Inside a robot's wrist, one short shaft carries drive from a bevel gear to a strain wave generator. Stations are measured from the point where the axes of the two meshing bevels cross.

A bevel with an 8 mm bore ends at 9.8 mm, with a 0.2 mm shim behind it and a keyway for a 2 × 2 × 6 key centred at 6.25 mm. Nothing may stand nearer than 2 mm to the crossing point. 688 bearings (8 × 16 × 5, inner ring 10.6 mm outside) lie at 10 to 15 mm and 32.5 to 37.5 mm. The generator has a 6 mm bore from 38.5 to 48.5 mm and two M3 set screws at 40.5 mm, 90° apart.

Peak torque is 0.48 N m, tooth force about 50 N, speed up to 4,170 rpm, in grease. 300 needed yearly.

The loads are small: 0.48 N m twists the 6 mm end with only 11 MPa. Fit and straightness matter more, so I turn the shaft from C45 and grind its seats.

It starts as 10 mm bar, and the middle keeps that size. This gives each bearing a 1 mm shoulder that stays below the 10.6 mm inner ring. Both bearing journals are 8.004 mm, a light press fit, so the rings do not creep at speed. The rear one continues to 2.5 mm from the crossing point and also carries the bevel.

A keyseat 1.2 mm deep takes the bevel's key. The front end is 5.992 mm, so the generator slides on, and it has two flats 0.5 mm deep at right angles. The set screws bear on these, and any burr they raise stays below the round surface when the generator is pulled off.

The part in CadQuery (millimetres):

```python
"""Nose shaft."""

import cadquery as cq

BEARING_FIT = 0.004
FLOATING_FIT = 0.008
KEY, KEY_SUNK, KEY_LENGTH = 2, 1.2, 6  # DIN 6885, for 8 mm shafts
FLAT = 0.5  # deep, under a set screw
BEVEL_NOSE = 2.5
BEVEL_BACK = 10
SHAFT_SEAT = 8
BALL_WIDTH = 5
SPINDLE_BACK = 67
CUP_RING_WIDTH = 6
CUP_LENGTH = 24.5
CUP_SHAFT = 6
CUP_HUB = 4
EDGE = 0.3
FLAT_WIDTH = 6

BEVEL_BEARING_END = BEVEL_BACK + BALL_WIDTH
BEVEL_KEY = (BEVEL_NOSE + BEVEL_BACK) / 2
SHORT_SHAFT = 10
CUP_MOUTH = SPINDLE_BACK - CUP_LENGTH
CUP_SEAT = CUP_MOUTH + CUP_RING_WIDTH
CUP_HUB_BACK = CUP_MOUTH - CUP_HUB
NOSE_BEARING = CUP_HUB_BACK - 1 - BALL_WIDTH
NOSE_JOURNALS = [SHAFT_SEAT + BEARING_FIT, CUP_SHAFT - FLOATING_FIT]


def land(d, start, end):
    return cq.Workplane("XY", origin=(0, 0, start)).circle(d / 2).extrude(end - start)


# The stepped shaft, with a lead-in on each square edge that stands out
bevel_journal = land(NOSE_JOURNALS[0], BEVEL_NOSE, BEVEL_BEARING_END).faces("<Z").chamfer(EDGE)
collar = land(SHORT_SHAFT, BEVEL_BEARING_END, NOSE_BEARING).faces("<Z or >Z").chamfer(EDGE)
nose_journal = land(NOSE_JOURNALS[0], NOSE_BEARING, CUP_HUB_BACK).faces(">Z").chamfer(EDGE)
cup_journal = land(NOSE_JOURNALS[1], CUP_HUB_BACK, CUP_SEAT).faces(">Z").chamfer(EDGE)
shaft = bevel_journal.union(collar).union(nose_journal).union(cup_journal)

# Flats for the set screws of the cup, on +X and +Y
flat_level = CUP_SHAFT / 2 - FLAT
flat_z = CUP_HUB_BACK + 3.2
flat_x = cq.Workplane("YZ", origin=(flat_level, 0, flat_z)).rect(2 * CUP_SHAFT, FLAT_WIDTH).extrude(FLAT + 0.5)
flat_y = cq.Workplane("XZ", origin=(0, flat_level, flat_z)).rect(2 * CUP_SHAFT, FLAT_WIDTH).extrude(-(FLAT + 0.5))

# Keyseat of the bevel gear, on +X
keyseat = (
    cq.Workplane("YZ", origin=(SHAFT_SEAT / 2 - KEY_SUNK, 0, BEVEL_KEY))
    .slot2D(KEY_LENGTH, KEY, 90)
    .extrude(KEY_SUNK + 0.5)
)

result = shaft.cut(flat_x).cut(flat_y).cut(keyseat)
```
